- Wall between a glazed tower and the television bay to its right; both faces carry joints.
- Datum: tower face, rear edge, foot. Positions are forward / up. Height 1,060.
- Tower side: four decks, 18 thick, 12 to 270 forward, undersides at 0, 165, 862 and 1,042, run 5 into the wall. A 6 mm back, 6 to 12 forward, runs 4.5 in and is fitted from behind.
- Also there: 5 mm shelf pins, 41 and 233 forward, at 400 and 624 up, adjustable by 32; 3.5 mm slide screws, 41, 137 and 233 forward, 80 up.
- Bay side: two bridge boards, 18 thick, 12 to 210 forward, undersides at 875 and 1,042, and a full-height 6 mm back, 6 to 12 forward. The boards end 13 from the tower face, the back 13.5. An 18 mm fascia, 205 to 223 forward and from 875 up, takes the boards' front edges and stops 0.5 short of the wall.
- Front: a board from 875 up, with 8 mm dowels entering 19 at 920 and 1,016, 9 from the tower face. Below it, 10 mm door bumpers land at 276 and 776. A door rail, 22 high, is glued on at 161 to 183, its top level with the second deck's.
- Loads: 200 N from the tower, 60 N from the bridge.
- 300 a year.

Joints on both faces decide this wall. In 18 mm MDF, housings 5 deep from each side leave a web of 8 where they lie opposite each other: at the top boards, along the two backs, and for 5 mm of height where the lower bridge board overlaps a deck. Deeper housings would thin that web, so 5 is the limit I set on both faces.

The wall is 270 × 1,060 and is routed in two set-ups. Tower-side housings are 18.3 wide, with their round corners beyond the decks' ends. The tower's back gets an open rebate, since it comes from behind. The bay's back gets a closed groove 6.3 wide, which holds it both ways.

Pin holes are 9.5 deep and screw pilots 14.5, so neither shows in the television bay. The 18 mm front edge takes two dowel holes, 8 across and 20 deep, and gives the 10 mm bumpers a full landing.

The part in CadQuery (millimetres):

```python
"""Left inner side."""

import cadquery as cq

BOARD = 18
PANEL = 6
HOUSED, FIT, CUTTER_R = 5, 0.3, 3  # a housing's depth, play and corners
BACK_Y = -9  # middle of the hutch's back panels
BACK_FACE = BACK_Y - PANEL / 2
DOWEL_D = 8
DOWEL_EDGE = 20
PILOT = 2.5
PILOT_DEEP = 14.5
HUTCH_H = 1060
TOWER_D = 270
FRIEZE_H, FASCIA_Y = 185, -205  # caps and fascia; the fascia's rear face
FRIEZE_Z = HUTCH_H - FRIEZE_H
DOOR_RAIL_Z = 161
DOOR_RAIL_H = 22
DECK_Z = (0, DOOR_RAIL_Z + DOOR_RAIL_H - BOARD, 862, HUTCH_H - BOARD)  # undersides
DECK_D, BRIDGE_D = TOWER_D + BACK_FACE, BACK_FACE - FASCIA_Y + HOUSED
DECK_Y = DECK_D / 2 - TOWER_D
CAP_DOWELS = (45, 141)  # above the cap's lower edge
SHELF_Z = (400, 624)
PIN_D, PIN_DEEP, PIN_Y, PIN_PITCH = 5, 9.5, (37 - TOWER_D, -41), 32  # System 32 holes
SLIDE_Z = 80
SLIDE_HOLES = (37, 133, 229)


def housing(x, points, length, thickness, upright=False):
    """The groove for a board's edge, from x on; its round corners lie beyond the board's ends."""
    size = (length + 2 * CUTTER_R, thickness + FIT)
    if upright:
        size = size[::-1]
    return (
        cq.Workplane("YZ", origin=(x, 0, 0))
        .pushPoints(points)
        .rect(*size)
        .extrude(HOUSED)
        .edges("|X")
        .fillet(CUTTER_R)
    )


def tower_side():
    """The side wall of a tower, with its inner face on x = 0."""
    side = cq.Workplane("XY").box(BOARD, TOWER_D, HUTCH_H, centered=False).translate((0, -TOWER_D, 0))
    decks = housing(0, [(DECK_Y, z + BOARD / 2) for z in DECK_Z], DECK_D, BOARD)
    # open rebate: the back is laid in from behind
    rebate = cq.Workplane("XY").box(HOUSED, -BACK_FACE, HUTCH_H, centered=False).translate((0, BACK_FACE, 0))
    pins = (
        cq.Workplane("YZ")
        .pushPoints([(y, z + k * PIN_PITCH) for y in PIN_Y for z in SHELF_Z for k in (-1, 0, 1)])
        .circle(PIN_D / 2)
        .extrude(PIN_DEEP)
    )
    slides = (
        cq.Workplane("YZ")
        .pushPoints([(y - TOWER_D, SLIDE_Z) for y in SLIDE_HOLES])
        .circle(PILOT / 2)
        .extrude(PILOT_DEEP)
    )
    dowels = (
        cq.Workplane("XZ", origin=(0, -TOWER_D, 0))
        .pushPoints([(BOARD / 2, FRIEZE_Z + z) for z in CAP_DOWELS])
        .circle(DOWEL_D / 2)
        .extrude(-DOWEL_EDGE)
    )
    return side.cut(decks).cut(rebate).cut(pins).cut(slides).cut(dowels)


def make_left_inner_side():
    # for the bridge's two boards and the centre back
    x = BOARD - HOUSED
    bridge_y = BACK_FACE - BRIDGE_D / 2
    return (
        tower_side()
        .cut(housing(x, [(bridge_y, FRIEZE_Z + BOARD / 2)], BRIDGE_D, BOARD))
        .cut(housing(x, [(bridge_y, HUTCH_H)], BRIDGE_D, 2 * BOARD))
        .cut(housing(x, [(BACK_Y, HUTCH_H / 2)], HUTCH_H, PANEL, upright=True))
    )


result = make_left_inner_side()
```
